This pin joins a robot's crank to its push rod. Datum is the crank's web face, with distances counted towards the outer jaw. The web, 18 mm thick behind the datum, has a 40 mm bore. The push rod's bearing has a 30 mm bore and its inner ring, 36 mm outside, lies from 7 to 32 mm. A loose spacer fills 32 to 41.5 mm. The crank's jaw follows from 41.5 to 58 mm, also with a 30 mm bore.

The rod pulls or pushes with up to 19.1 kN at the bearing's middle, and rocks through about 107°. The inner ring must not creep on the pin or move along it. The pin goes in from the web's side, and fitters must be able to take it out in the field without a press. Make 120 a year.

Held at both ends, the pin is a short beam: 19.1 kN at 28.5 mm from the web's middle and 30.25 mm from the jaw's middle gives 280 N m. In a 30 mm section that is 106 MPa, so 42CrMo4 has ample reserve.

It is turned and ground in steps that shrink towards the jaw, so it slides in from the web's side: 39.98 mm in the web, a 36 mm collar, then 29.99 mm through bearing, spacer and jaw. An M12 thread, 26 mm deep in the small end, takes a screw with a cap outside the jaw. The screw draws the collar against the inner ring, and ring and spacer against the jaw, so the ring can neither creep nor shift. The pin ends 0.5 mm inside the jaw, so the cap bears on the jaw. With the screw out, it slides free.

CAD program (FreeCAD, mm):

```python
"""Crank pin. z runs along the pin towards the outer jaw; the datum, the web's face, lies at z = 58."""

import FreeCAD as App
import Part
from FreeCAD import Vector


def stepped(start, *steps, lead=0.5):
    """The (diameter, z) profile of a turned face from (diameter, end) steps, with a lead-in on each edge."""
    out = []
    for k, (d, end) in enumerate(steps):
        low, high = (not 0 <= j < len(steps) or d - steps[j][0] > 3 * lead for j in (k - 1, k + 1))
        out += [(d - 2 * lead, start), (d, start + lead)] if low else [(d, start)]
        out += [(d, end - lead), (d - 2 * lead, end)] if high else [(d, end)]
        start = end
    return out


PITCH = {3: 0.5, 4: 0.7, 5: 0.8, 6: 1, 8: 1.25, 10: 1.5, 12: 1.75, 16: 2}
TAP_DRILL = {3: 2.5, 4: 3.3, 5: 4.2, 6: 5, 8: 6.8, 10: 8.5, 12: 10.2, 16: 14}
RUN_OUT = 3  # pitches of drilled hole under a thread
SLIDING = 0.01  # comes off the journal of a bearing ring that slides on
WEB = (40, 58)  # the two faces of the crank's web, along z
FORK_JAW = (101.5, 116)
PUSH_LANE = (61, 96)
PUSH_BEARING = (30, 62, 25, 36)
PUSH_SHOULDER = 4
PUSH_SEAT = PUSH_LANE[0] + PUSH_SHOULDER
PUSH_COLLAR = 36
CRANK_PIN_SEAT = 40
PUSH_THREAD = (12, 26)  # thread, and the depth to which its hole is tapped
CRANK_PIN = stepped(
    WEB[0],
    (CRANK_PIN_SEAT - 2 * SLIDING, PUSH_SEAT - 2),
    (PUSH_COLLAR, PUSH_SEAT),
    (PUSH_BEARING[0] - SLIDING, FORK_JAW[1] - 0.5),
)


def revolved(profile):
    """A solid from a closed (diameter, z) profile."""
    points = [Vector(d / 2, 0, z) for d, z in profile]
    section = Part.Face(Part.makePolygon(points + points[:1]))
    return section.revolve(Vector(0, 0, 0), Vector(0, 0, 1), 360)


def tapped(body, screw, z):
    """The body with a tapped hole on its axis, down from the face at z."""
    size, depth = screw
    mouth, down = Vector(0, 0, z), Vector(0, 0, -1)
    thread = Part.makeCylinder(size / 2, depth, mouth, down)
    core = Part.makeCylinder(TAP_DRILL[size] / 2, depth + RUN_OUT * PITCH[size], mouth, down)
    return body.cut(thread).cut(core)


top = CRANK_PIN[-1][1]
pin = revolved(CRANK_PIN + [(0, top), (0, WEB[0])])
pin = tapped(pin, PUSH_THREAD, top)

result = pin.removeSplitter()
Part.show(result)
```
